A film camera is screwed to a metal shoe on a drone, and this part lies between the two. Datum: the nominal camera screw; x aft.
- Shoe's top: flat, 31.6 mm wide, x -30 to 40, with an upright lip from x 37.6 that must touch the camera.
- Screw: 1/4-20 (6.35 mm), 9.5 mm long under its head. The shoe takes up 4 mm of that, and the camera's socket is 5.5 mm deep.
- The screw may sit up to 3 mm fore or aft of nominal.
- It is tightened to 1 N m, about 790 N.
- The camera must not turn under 1.6 N m, nor be scratched.
- The part stays on the shoe when the camera comes off.
- 150 a year.

Grip without scratches asks for rubber, and a flat shape asks for nothing more than cutting it from self-adhesive sheet. The adhesive keeps it on the shoe.

Thickness is settled by the screw. With 1 mm of rubber, 9.5 - 4 - 1 = 4.5 mm enters the socket: three and a half turns, and 1 mm short of its floor. Thicker rubber would cost thread.

The pad is 30 mm wide and 58 mm long, a little inside the shoe's flat top, and ends 1.6 mm ahead of the lip so that it cannot hold the camera off it. Its slot is 7.6 mm wide and 13.6 mm long, which clears the screw over its whole 6 mm of travel.

The screw's 790 N presses the rubber with about 0.5 MPa. At a friction of 0.5 and a mean radius of 15 mm it resists 0.5 x 790 x 0.015 = 5.9 N m, over three times what is asked, which leaves room for the rubber to relax.

The model, in CadQuery:

```python
"""Camera pad. The nominal camera screw is at x = -20, y = 0; x runs aft, and z = 0 is the face on the shoe."""

import cadquery as cq

SHOE_W = 38
SHOE_T = 4
SHOE_ENDS = (-50, 20)
TRIPOD_X = -20
TRIPOD_CLEAR = 6.6
TRIPOD_TRAVEL = 6  # the screw's slot lets the shoe slide until that lip touches
PAD_T = 1


def tripod_slot(width, depth):
    return (
        cq.Workplane("XY")
        .center(TRIPOD_X, 0)
        .slot2D(TRIPOD_TRAVEL + width, width)
        .extrude(depth)
    )


half = SHOE_W / 2 - SHOE_T
x0, x1 = SHOE_ENDS[0] + 8, SHOE_ENDS[1] - 4
pad = (
    cq.Workplane("XY")
    .center((x0 + x1) / 2, 0)
    .rect(x1 - x0, 2 * half)
    .extrude(PAD_T)
    .edges("|Z")
    .fillet(3)
    .cut(tripod_slot(TRIPOD_CLEAR + 1, PAD_T))
)

result = pad
```
